The elbow of a toy robot is set by hand in steps of 15° and must hold 0.2 N m in each, yet yield to a child without damage. The upper arm ends in an acetal ring of 24 face teeth between radii of 6.8 and 11.4 mm, 0.8 mm high, on a face 1.5 mm from the elbow's middle. The forearm, of ABS, has a square post on the same axis, 5.4 mm wide at that face and slightly wider further up. A coil spring, 14 mm outside and 11 mm inside, bears on the forearm 17 mm from the middle. It gives 28 N at a length of 12.5 mm and about 10 N more per millimetre. The part wanted here links post and teeth and slides under the spring. It is set on the loose spring and the post's tip by hand, 200,000 times a year.

A flat disc can do this job: ribs of the forearm, in notches of its rim, keep it from turning, a square hole guides it on the post, and its own 24 teeth drop between those of the arm. The teeth cover the same radii and are 0.8 mm high, with flanks near 44°. At a mean radius of 9.1 mm, 28 N holds 28 × 0.96 × 9.1 = 0.24 N m even without friction. To click into the next step the disc must ride up 0.8 mm, and friction hinders it. Keyed by the square hole alone, it would be turned by the post's corners, only 2.6 mm from the axis. With a friction μ, and ρ its angle, it would then start to rise at 28 N / (cot(44° + ρ) / 9.1 − μ / 2.6). That is 0.5 N m at a friction of 0.1, but at 0.2, which is common between dry plastics, the divisor is nil and the disc would jam.

The elbow might then not yield to a child, and the post or the arm might break. So the disc has four notches in its rim, a quarter turn apart, 2.8 mm wide and 3.4 mm deep. The forearm's designer is asked for two ribs to fit them, and the disc mustn't be used without these. They lie opposite each other, to the sides of the axis, since the forearm is open from 8.3 mm behind it. With four notches the disc fits them whichever way it is set on the post. Each rib is 2.4 mm wide, lies between radii of 8.7 and 11.4 mm, and ends 3 mm from the elbow's middle, clear of the arm's teeth. The ribs must stand on the outside of a tube round the spring, 15 mm inside and 17.4 mm outside, which ends 6 mm from the middle, clear of the risen disc. The tube may stand 0.4 mm out of the forearm's open end, under the elbow's cap. Free ribs, some 20 mm long, would bend under their 32 N each and leave the torque to the post. In the notches the ribs have 0.2 mm of play each way, where the post would leave 0.5 mm, so they take the torque, about 10 mm from the axis. On the loose spring the disc lies short of them and can turn up to 1 mm each way there, so their ends need bevels 1 mm wide and 0.6 mm high, which with the play find the notches as the elbow is closed. At a friction of 0.2 the disc then starts to rise at 28 / (0.076 − 0.020) = 500 N mm, or 0.5 N m, and is over the teeth at 0.65 N m, where the spring gives 36 N.

The disc is 23.6 mm across and 2.2 mm thick behind the teeth, which leaves the spring its 12.5 mm. Each notch cuts into the two teeth beside it, but the hold stays at 0.24 N m, since the spring sets it. A 10.7 mm hub on the back centres the spring and lengthens the guide on the post.

The hole is 5.74 mm square, loose enough to slide on the widening post, and its far mouth is flared so that the post finds it. Acetal slides well on the forearm's ABS. Against the arm's teeth, which are acetal too, it wears faster and can squeak, which a joint set slowly by hand can bear. Injection moulding forms the teeth directly.

The model, in CadQuery:

```python
"""Click disc."""

import math
import cadquery as cq

DRAFT = 0.7
ELBOW_CLICKS = 24


def face_teeth(count, r0, r1, z0, z1):
    """Ratchet teeth that stand on a face at z0, one on +X."""
    sunk = z0 - math.copysign(0.2, z1 - z0)

    def profile(r):
        pitch = 2 * math.pi * r / count
        return cq.Wire.makePolygon(
            [
                cq.Vector(r, -0.41 * pitch, sunk),
                cq.Vector(r, -0.41 * pitch, z0),
                cq.Vector(r, -0.06 * pitch, z1),
                cq.Vector(r, 0.06 * pitch, z1),
                cq.Vector(r, 0.41 * pitch, z0),
                cq.Vector(r, 0.41 * pitch, sunk),
            ],
            close=True,
        )

    tooth = cq.Solid.makeLoft([profile(r0), profile(r1)], True)
    return [tooth.rotate(cq.Vector(0, 0, 0), cq.Vector(0, 0, 1), 360 * k / count) for k in range(count)]


CLICK_FACE = 1.5
CLICK_RISE = 0.8
CLICK_KEY = 2.7

face, key = CLICK_FACE + CLICK_RISE + 0.02, CLICK_KEY + 0.17

disc = (
    cq.Workplane("XY", origin=(0, 0, face))
    .circle(11.8)
    .extrude(2.2)
    .faces(">Z")
    .workplane()
    .circle(5.35)
    .extrude(1.4)
)
for tooth in face_teeth(ELBOW_CLICKS, 6.8, 11.4, face, CLICK_FACE + 0.02):
    disc = disc.union(cq.Workplane(obj=tooth).rotate((0, 0, 0), (0, 0, 1), 180 / ELBOW_CLICKS))

# the key's square hole and its flared mouth, drawn at the wide end
mouth = key + 0.8 * math.tan(math.radians(35))
disc = disc.cut(cq.Workplane("XY").rect(2 * key, 2 * key).extrude(8))
disc = disc.cut(cq.Workplane("YX", origin=(0, 0, face + 4)).rect(2 * mouth, 2 * mouth).extrude(0.8, taper=35))

# notches: two take the forearm's ribs, which turn the disc
more = 8 * math.tan(math.radians(DRAFT))
notches = (
    cq.Workplane("YX", origin=(0, 0, 8))
    .polarArray((8.4 + 13) / 2, 0, 360, 4)
    .rect(13 - 8.4 + 2 * more, 2 * (1.35 + more))
    .extrude(8, taper=DRAFT)
)
result = disc.cut(notches)
```
